Front half of a range sensor's case. The datum is the seam with the rear half; forward is plus.

- Rear half: 30 × 30, with a round pilot 25.9 across and 1.2 high that enters this half. Four M3 screws come through it on a 23 × 23 pattern and reach 6.5 past the seam. They hold the whole sensor to the robot.
- Circuit board: 25.2 across; its front face must stop at +5.5.
- Transducer: 20.8 across, forward from the board.
- Barrel round the transducer: spigot 23.95 × 4.8, bonded in from the front; its shoulder, 28 across, seats at +10.5.
- Lead: leaves by the right side on the seam, in a soft 4 mm sleeve that both halves must grip.

The barrel may be knocked back with 30 N. No screw may show in front. Bare metal look, dry rooms, 20 a year.

The screws need real threads in narrow corners, and the barrel's knock needs a firm seat, so this half is milled from 6061 aluminium. Pocket, barrel seat and threads are all cut from the seam's side; then the front is faced.

A pocket 26 across and 5.5 deep takes the rear half's pilot and the board. A 24 mm hole goes on to the front for the barrel. The 1 mm step between the two stops the board. The 5 mm web round the hole is 0.2 longer than the spigot, so the spigot can't push the board off its step.

The M3 threads run 7.4 deep for the 6.5 of screw. Their drill stops at 8.4, which leaves 2.1 mm of metal, and the front stays plain. About 1.8 mm remains between thread and pocket.

The lead's groove is 1.75 deep, so this half squeezes the sleeve by 0.25. Edges are broken by 0.3.

The part in CadQuery (millimetres):

```python
"""Sensor case front."""

import cadquery as cq

M3 = 3
M3_CORE = 2.5
SENSOR_W = 30
SENSOR_HALF = 10.5
SENSOR_CORNER = 1.5
SENSOR_SCREW_PITCH, SENSOR_THREAD, SENSOR_TAP_DRILL = 23, 7.4, 8.4
PILOT_D = 26
FRONT_POCKET_DEPTH = 5.5
SLEEVE_D = 4
SLEEVE_SQUEEZE = 0.25
EDGE_BREAK = 0.3
CAN_SPIGOT = 24

case = (
    cq.Workplane("XY")
    .box(SENSOR_W, SENSOR_W, SENSOR_HALF, centered=(True, True, False))
    .edges("|Z")
    .fillet(SENSOR_CORNER)
    .cut(cq.Workplane("XY").circle(PILOT_D / 2).extrude(FRONT_POCKET_DEPTH))
    .cut(cq.Workplane("XY").circle(CAN_SPIGOT / 2).extrude(SENSOR_HALF))
    .faces("<Z or >Z")
    .edges()
    .chamfer(EDGE_BREAK)
)

screws = cq.Workplane("XY").rarray(SENSOR_SCREW_PITCH, SENSOR_SCREW_PITCH, 2, 2)
case = case.cut(screws.circle(M3 / 2).extrude(SENSOR_THREAD))
case = case.cut(screws.circle(M3_CORE / 2).extrude(SENSOR_TAP_DRILL))

sleeve = (
    cq.Workplane("YZ")
    .center(0, -SLEEVE_SQUEEZE)
    .circle(SLEEVE_D / 2)
    .extrude(-SENSOR_W)
)

result = case.cut(sleeve)
```
